This part joins a plug-in network card to a server's rear wall, frames its two ports and earths their shields; 200,000 are needed a year. With x inward from the board's front edge, y up from the tip of its gold edge and z from its component face, the outer face lies at x -1.9, 18.42 mm wide about z 6.38, from a 10.2 mm tongue ending at y -15.16 up to a chassis ledge at y 104.86, where a 6-32 or M3 screw stands at x -6.98, z -2.83. The ports need openings of 15.25 x 10.4 mm centred on y 27.75 and 51.25, with sills at z -0.25; lamps shine out at z 0.5, y 16.15, 18.55, 39.65 and 42.05; and the 1.57 mm board has 3.2 mm holes for M3 screws at (10, 9) and (5, 63.5), with 2.67 mm free beneath it.

The ledge, tongue and openings fix most of the face, so my choices are how to hold the board and how to keep the face stiff. I use DC01 steel 0.86 mm thick, nickel plated for earth contact, from a progressive die with one inside bend radius of 0.45 mm.

One edge folds under the board and carries two ears. Plain sheet would give an M3 screw 1.7 turns, so I draw 1 mm collars for 3.7 turns; they end 1.86 mm below the board, inside the 2.67 mm allowed. The openings take 10.4 mm of the 18.42 mm width, so the opposite edge folds into a rim from y 9 to 85.5, past both of them.

Reliefs 1 mm wide free the ends of these folds. The lamp holes keep at least 0.9 mm of metal to the ports, just over one thickness. The port sills lie only 0.87 mm from a bend and the lamp holes 0.97 mm, so the openings and the lamp holes are pierced after bending.

CAD program (FreeCAD, mm):

```python
"""Bracket."""

import math

import FreeCAD as App
import Part
from FreeCAD import Vector

BOARD_T = 1.57
KEY_X = 57.15
LUG_Y = 4.5
SCREWS = [(10, 9), (5, 63.5)]
PORTS = [27.75, 51.25]
BRACKET_T, BRACKET_R = 0.86, 0.45
BRACKET_BEND = BRACKET_T + BRACKET_R
FACE_X = KEY_X - 59.05
BRACKET_W, BRACKET_L, BRACKET_MID = 18.42, 120.02, 6.38
BRACKET_Z0, BRACKET_Z1 = BRACKET_MID - BRACKET_W / 2, BRACKET_MID + BRACKET_W / 2
LEDGE_Y = LUG_Y + 100.36
TONGUE_W, TONGUE_L, TONGUE_R = 10.2, 7.3, 2
TAB_L, TAB_W, TAB_OFFSET, TAB_NECK_Y = 11.43, 19.05, 2.54, 102.5
TAB_Z1 = BRACKET_Z1 - TAB_OFFSET
TAB_Z0 = TAB_Z1 - TAB_W
NOTCH_X, NOTCH_W = FACE_X - 5.08, 4.42  # for the chassis screw, 6-32 or M3
TAB_SLOT_Z, TAB_SLOT_W, TAB_SLOT_L = 3.7, 3.2, 4
WINDOW_W, WINDOW_H, WINDOW_R, WINDOW_SILL = 15.25, 10.4, 0.4, -0.25  # SFP bezel opening; its low sill lets the latch swing
WINDOW_Z = WINDOW_SILL + WINDOW_H / 2
RIM_X, RIM_Y0, RIM_Y1, RELIEF_W, RELIEF_DEEP = 1.6, 9, 85.5, 1, 0.5
EAR_W, EAR_CORNER = 8, 1.5
EAR_Y0, EAR_Y1 = SCREWS[0][1] - EAR_W / 2, SCREWS[1][1] + EAR_W / 2
RIM_Z, EAR_Z = BRACKET_Z1 - BRACKET_BEND, -BOARD_T + BRACKET_R  # where the two long bends begin
THREAD_D, THREAD_COLLAR = 3, 1  # 3.7 turns of M3, within the 2.67 that PCIe allows behind the board
EYE_Y, EYE_D = -3, 4.8
LAMP_OFFSETS, LAMP_Z, LAMP_D = (9.2, 11.6), 0.5, 1.3  # link and speed lamps beside each port, in line with LEDs 0.6 high
LAMPS = [y - offset for y in PORTS for offset in LAMP_OFFSETS]
X, Y, Z = Vector(1, 0, 0), Vector(0, 1, 0), Vector(0, 0, 1)


def profile(origin, u, v, corners):
    """A flat face on the axes u and v with the corners (u, v) or (u, v, radius)."""
    points = [origin + u * c[0] + v * c[1] for c in corners]
    edges = []
    first = last = None
    for i, (corner, point) in enumerate(zip(corners, points)):
        radius = corner[2] if len(corner) > 2 else 0
        back = (points[i - 1] - point).normalize()
        ahead = (points[(i + 1) % len(points)] - point).normalize()
        half = back.getAngle(ahead) / 2
        reach = radius / math.tan(half)
        start, end = point + back * reach, point + ahead * reach
        if i:
            edges.append(Part.makeLine(last, start))
        else:
            first = start
        if radius:
            middle = point + (back + ahead).normalize() * (radius / math.sin(half) - radius)
            edges.append(Part.Arc(start, middle, end).toShape())
        last = end
    edges.append(Part.makeLine(last, first))
    return Part.Face(Part.Wire(edges))


def bracket_face():
    """Corners (y, z) of the bracket's flat face, up to its three bends."""
    tip, r = LEDGE_Y - BRACKET_L, BRACKET_R
    neck = tip + TONGUE_L
    flare = neck + (BRACKET_W - TONGUE_W) / 2
    low, high = BRACKET_MID - TONGUE_W / 2, BRACKET_MID + TONGUE_W / 2

    def relief(y, way, edge, bend, root):
        return [(y + way * RELIEF_W, edge, 0.4), (y + way * RELIEF_W, root, 0.45), (y, root, 0.45), (y, bend)]

    ear, rim = (BRACKET_Z0, EAR_Z, EAR_Z + RELIEF_DEEP), (BRACKET_Z1, RIM_Z, RIM_Z - RELIEF_DEEP)
    return [(tip, low, TONGUE_R), (neck, low, 1), (flare, BRACKET_Z0, 1),
            *relief(EAR_Y0, -1, *ear), *relief(EAR_Y1, 1, *ear)[::-1],
            (TAB_NECK_Y - (BRACKET_Z0 - TAB_Z0), BRACKET_Z0, 1), (TAB_NECK_Y, TAB_Z0, 1), (LEDGE_Y - r, TAB_Z0),
            (LEDGE_Y - r, TAB_Z1), (TAB_NECK_Y, TAB_Z1, 1), (TAB_NECK_Y - TAB_OFFSET, BRACKET_Z1, 1),
            *relief(RIM_Y1, 1, *rim), *relief(RIM_Y0, -1, *rim)[::-1],
            (flare, BRACKET_Z1, 1), (neck, high, 1), (tip, high, TONGUE_R)]


def bracket_tab():
    """Corners (x, z) of the flange that lies on the chassis ledge."""
    root, end = FACE_X - BRACKET_R, FACE_X - TAB_L
    n, s, top = NOTCH_W / 2, TAB_SLOT_W / 2, BRACKET_Z0 + NOTCH_W / 2
    return [(root, TAB_Z0), (root, TAB_Z1), (end, TAB_Z1, 1.5),
            (end, TAB_SLOT_Z + s, 0.5), (end + TAB_SLOT_L, TAB_SLOT_Z + s, 0.5),
            (end + TAB_SLOT_L, TAB_SLOT_Z - s, 0.5), (end, TAB_SLOT_Z - s, 0.5), (end, TAB_Z0, 1.5),
            (NOTCH_X - n, TAB_Z0, 0.5), (NOTCH_X - n, top, 2.1), (NOTCH_X + n, top, 2.1), (NOTCH_X + n, TAB_Z0, 0.5)]


def bracket_rim():
    """Corners (x, y) of the stiffening rim."""
    root = FACE_X + BRACKET_BEND
    return [(root, RIM_Y0), (RIM_X, RIM_Y0, 1), (RIM_X, RIM_Y1, 1), (root, RIM_Y1)]


def bracket_ears():
    """Corners (x, y) of the flange under the board, with its two ears."""
    root = FACE_X + BRACKET_BEND
    near, far = (x + EAR_W / 2 for x, _ in SCREWS)
    return [(root, EAR_Y0), (near, EAR_Y0, EAR_CORNER), (near, EAR_Y0 + EAR_W, EAR_CORNER), (RIM_X, EAR_Y0 + EAR_W, 1),
            (RIM_X, EAR_Y1 - EAR_W, 1), (far, EAR_Y1 - EAR_W, EAR_CORNER), (far, EAR_Y1, EAR_CORNER), (root, EAR_Y1)]


def elbow(start, width, centre, axis):
    """A square bend: the sheet's edge, from start along width, turned a quarter about the axis."""
    edge = Part.makeLine(start, start + X * BRACKET_T).extrude(width)
    return edge.revolve(centre, axis, 90)


t, r = BRACKET_T, BRACKET_R
face = Vector(FACE_X, 0, 0)
bracket = profile(face, Y, Z, bracket_face()).extrude(X * t)
w, h = WINDOW_W / 2, WINDOW_H / 2
window = [(-w, -h, WINDOW_R), (w, -h, WINDOW_R), (w, h, WINDOW_R), (-w, h, WINDOW_R)]
windows = [profile(Vector(FACE_X, y, WINDOW_Z), Y, Z, window).extrude(X * t) for y in PORTS]
lamps = [Part.makeCylinder(LAMP_D / 2, t, Vector(FACE_X, y, LAMP_Z), X) for y in LAMPS]
eye = Part.makeCylinder(EYE_D / 2, t, Vector(FACE_X, EYE_Y, BRACKET_MID), X)
for opening in [*windows, *lamps, eye]:
    bracket = bracket.cut(opening)

# flange for the chassis screw
tab_bend = elbow(Vector(FACE_X, LEDGE_Y - r, TAB_Z0), Z * TAB_W, Vector(FACE_X - r, LEDGE_Y - r, TAB_Z0), Z)
tab = profile(Vector(0, LEDGE_Y, 0), X, Z, bracket_tab()).extrude(Y * t)
bracket = bracket.fuse(tab_bend).fuse(tab)

# rim above the cages, and the ears under the board
for corners, z, under, axis in ((bracket_rim(), RIM_Z, BRACKET_Z1 - t, Y), (bracket_ears(), EAR_Z, -BOARD_T - t, Y * -1)):
    y0, y1 = corners[0][1], corners[-1][1]
    bend = elbow(Vector(FACE_X, y0, z), Y * (y1 - y0), Vector(FACE_X + BRACKET_BEND, y0, z), axis)
    flange = profile(Vector(0, 0, under), X, Y, corners).extrude(Z * t)
    bracket = bracket.fuse(bend).fuse(flange)

# drawn collars, tapped M3
for x, y in SCREWS:
    top = Vector(x, y, -BOARD_T)
    collar = Part.makeCylinder((THREAD_D + t) / 2, t + THREAD_COLLAR, top, Z * -1)
    thread = Part.makeCylinder(THREAD_D / 2, t + THREAD_COLLAR, top, Z * -1)
    bracket = bracket.fuse(collar).cut(thread)

result = bracket.removeSplitter()
Part.show(result)
```
